- Last wheel of a robot mower's drive: turns the wheel shaft at 28 rpm, 3 N m peak, in grease. 60,000 a year.
- Datum: the gearbox's base plane, z toward the wheel.
- Driving pinion, 30 mm away: 12 teeth, module 1.25, 20°, shifted outward by 0.3 module, z 17.8–26.5. Ratio 3:1.
- Another wheel turns below, with its top at z 17.8.
- Shaft: eight splines, 14.6 mm over, 12 mm at the root, 2.2 mm wide, from z 21.2 up; an 8 mm steel core below them.
- Main bearing: inner ring 15 to 17.9 mm across, underside z 30.5. This gear must press on that ring alone.
- An M8 wave washer, 16 mm across, pushes from below; it rests on a clip at z 18.5.
- At assembly the gear slides down into mesh, out of sight.

At 3 N m the 36 teeth see 133 N. Over a full face of about 7 mm that bends them to some 46 MPa, which PA6-GF30 carries; steel would be much heavier. Teeth and splined socket are moulded in one shot, so they run true to each other.

The face is 7.7 mm, ending level with the pinion. A solid disc would sink and warp, so there is a 2.3 mm web at mid-height with six ribs on each side, and a 2.8 mm rim under the roots. The teeth are shifted inward by 0.3 module to suit the pinion and keep the 30 mm centres.

The hub rises to a nose 17.5 mm across, just inside the 17.9 mm ring, and clamps it. A shallow pocket below makes room for the wave washer, which the steel core centres. The lowest 0.75 mm of each tooth is pointed, so the gear finds its mesh as the shaft is turned.

The model, in FreeCAD:

```python
"""Output gear."""

import FreeCAD as App
import Part
from FreeCAD import Vector
from math import acos, asin, cos, pi, radians, sin, tan

SIDE_WALL = 2.3
RIB = 1.2
DRAFT, PIN_DRAFT = 0.75, 0.55
LEAD_IN, INSIDE_R = 0.4, 0.6
MODULE, TEETH, WHEEL_Z, FACE, BACKLASH, DEDENDUM = 1.25, 36, 18.8, 7.7, 0.08, 1.35  # of the stage's wheel: teeth, underside, face width, and two sizes in modules
PRESSURE_ANGLE = 20
SHIFT = 0.3  # pinions outward, wheels inward
ROOT_ROUND = 0.55
TOOTH_LEAD, TOOTH_EASE = 0.6, 0.5  # in modules: the pointed lower ends of the moulded wheels' teeth, their height and how far each flank falls back
RIM, RIM_MOST = 2.7, 2.8  # under the roots: in modules, and the most in mm that moulds without sinks
WAVE_M8_D = 16
END_PLAY = 0.4
WASHER_ROOM = 0.3
MAIN_BEARING_Z = 30.5  # 6802-2RS C3
SEAT_D = 17.5
SPLINES, SPLINE_D, SPLINE_ROOT_D, SPLINE_WIDTH, SPLINE_PLAY, SPLINE_Z = 8, 14.6, 12, 2.2, 0.06, 21.2
CORE_D = 8
CLIP_TOP = 18.5
GEAR_HUB_Z = CLIP_TOP + 0.7  # the wave washer between them presses the gear on the main bearing
GEAR_HUB_R, GEAR_NOSE_Z, GEAR_RIBS = 9.8, 28, 6


def slope(height, angle=DRAFT):
    return height * tan(radians(angle))


def polar(radius, angle, z):
    return Vector(radius * cos(angle), radius * sin(angle), z)


def arc(a, b, c):
    return Part.Arc(a, b, c).toShape()


def spline(points):
    curve = Part.BSplineCurve()
    curve.interpolate(points)
    return curve.toShape()


def peg(x, y, z, r, height, angle=DRAFT):
    """A drafted round of radius r at level z, which narrows over its height (downward if that is negative)."""
    return Part.makeCone(r, r - slope(abs(height), angle), abs(height), Vector(x, y, z), Vector(0, 0, height))


def rounded(body, end, r):
    """A round body with the edge of its upper (1) or lower (-1) end rounded."""
    edge = max(body.Edges, key=lambda e: end * e.CenterOfMass.z)
    return body.makeFillet(r, [edge])


def ribs(z, height, start, end, angles):
    """Drafted ribs that stand on level z and run outward from the axis."""
    inset = slope(abs(height))
    rib = Part.makeWedge(start, 0, -RIB / 2, -RIB / 2 + inset, start + inset,
                         end, abs(height), RIB / 2, RIB / 2 - inset, end - inset)
    # The wedge narrows along Y: turn it up or down
    rib.rotate(Vector(0, 0, 0), Vector(1, 0, 0), 90 if height > 0 else -90)
    rib.translate(Vector(0, 0, z))
    return [rib.rotated(Vector(0, 0, 0), Vector(0, 0, 1), angle) for angle in angles]


def gear_outline(z, module, teeth, shift, backlash, dedendum, first, addendum=1):
    """Involute teeth with full round roots. first: the angle of the first tooth's middle, in pitches."""
    alpha, pitch, r = radians(PRESSURE_ANGLE), 2 * pi / teeth, module * teeth / 2
    base, tip, root = r * cos(alpha), r + module * (addendum + shift), r - module * (dedendum - shift)
    start = max(base * 1.002, root + ROOT_ROUND * module)

    def half_tooth(radius):
        roll = acos(base / radius)
        return (pi / 2 + 2 * shift * tan(alpha) - backlash) / teeth + tan(alpha) - alpha - tan(roll) + roll

    radii, edges = [start + (tip - start) * (i / 4) ** 1.5 for i in range(5)], []
    for k in range(teeth):
        middle = (first + k) * pitch
        rise = [polar(q, middle - half_tooth(q), z) for q in radii]
        fall = [polar(q, middle + half_tooth(q), z) for q in radii]
        edges += [spline(rise), arc(rise[-1], polar(tip, middle, z), fall[-1]), spline(fall[::-1]),
                  arc(fall[0], polar(root, middle + pitch / 2, z), polar(start, middle + pitch - half_tooth(start), z))]
    return Part.Wire(edges)


def moulded_wheel(z):
    """A solid wheel on level z, whose teeth are pointed below, where they slide into mesh"""
    lead = TOOTH_LEAD * MODULE
    full = gear_outline(z + lead, MODULE, TEETH, -SHIFT, BACKLASH, DEDENDUM, 0.5)
    pointed = gear_outline(z, MODULE, TEETH, -SHIFT, BACKLASH + 2 * TOOTH_EASE, DEDENDUM, 0.5, addendum=SHIFT)
    wheel = Part.makeLoft([pointed, full], True, True)
    return wheel.fuse(Part.Face(full).extrude(Vector(0, 0, FACE - lead))).removeSplitter()


def splines(bottom, grow):
    """Straight-sided splines from the main bearing's journal down to a level; they narrow downward."""
    top = MAIN_BEARING_Z + LEAD_IN
    pitch = 2 * pi / SPLINES
    outlines = []
    for z in (top, bottom):
        size = grow - slope(top - z, PIN_DRAFT)
        tip, root, half_width = SPLINE_D / 2 + size, SPLINE_ROOT_D / 2 + size, SPLINE_WIDTH / 2 + size
        at_tip, at_root = asin(half_width / tip), asin(half_width / root)
        edges = []
        for k in range(SPLINES):
            middle = k * pitch
            a, b = polar(root, middle - at_root, z), polar(tip, middle - at_tip, z)
            c, d = polar(tip, middle + at_tip, z), polar(root, middle + at_root, z)
            edges += [Part.LineSegment(a, b).toShape(), arc(b, polar(tip, middle, z), c), Part.LineSegment(c, d).toShape(),
                      arc(d, polar(root, middle + pitch / 2, z), polar(root, middle + pitch - at_root, z))]
        outlines.append(Part.Wire(edges))
    return Part.makeLoft(outlines, True, True)


top, middle, nose_top = WHEEL_Z + FACE, WHEEL_Z + FACE / 2, MAIN_BEARING_Z
rim_r = MODULE * (TEETH / 2 - DEDENDUM - SHIFT) - min(RIM * MODULE, RIM_MOST)
gear = moulded_wheel(WHEEL_Z)

# Web in the middle, ribbed on both sides
depth = (FACE - SIDE_WALL) / 2
for z, way in ((WHEEL_Z, 1), (top, -1)):
    gear = gear.cut(rounded(peg(0, 0, z, rim_r, way * depth, 3), way, INSIDE_R))
added = []
for way in (-1, 1):
    added += ribs(middle, way * (FACE / 2 - 0.5), GEAR_HUB_R - 1, rim_r + 1, range(0, 360, 360 // GEAR_RIBS))

# Hub, whose nose clamps the main bearing's inner ring against the shaft's collar
section = [(0, WHEEL_Z), (GEAR_HUB_R - 0.1, WHEEL_Z), (GEAR_HUB_R, middle), (GEAR_HUB_R - 0.1, GEAR_NOSE_Z),
           (SEAT_D / 2, nose_top), (0, nose_top), (0, WHEEL_Z)]
hub = Part.Face(Part.makePolygon([Vector(r, 0, z) for r, z in section])).revolve(Vector(0, 0, 0), Vector(0, 0, 1), 360)
gear = gear.fuse(added + [hub]).removeSplitter()
gear = gear.cut(peg(0, 0, WHEEL_Z, WAVE_M8_D / 2 + WASHER_ROOM, GEAR_HUB_Z - WHEEL_Z, 10))
gear = gear.cut(splines(SPLINE_Z - END_PLAY, SPLINE_PLAY))
gear = gear.cut(Part.makeCone(SPLINE_ROOT_D / 2 - 0.3, SPLINE_D / 2 - 0.3, 1.3, Vector(0, 0, nose_top - 1.3)))
gear = gear.cut(Part.makeCylinder(CORE_D / 2 + SPLINE_PLAY, SPLINE_Z - GEAR_HUB_Z, Vector(0, 0, GEAR_HUB_Z)))

result = gear.removeSplitter()
Part.show(result)
```
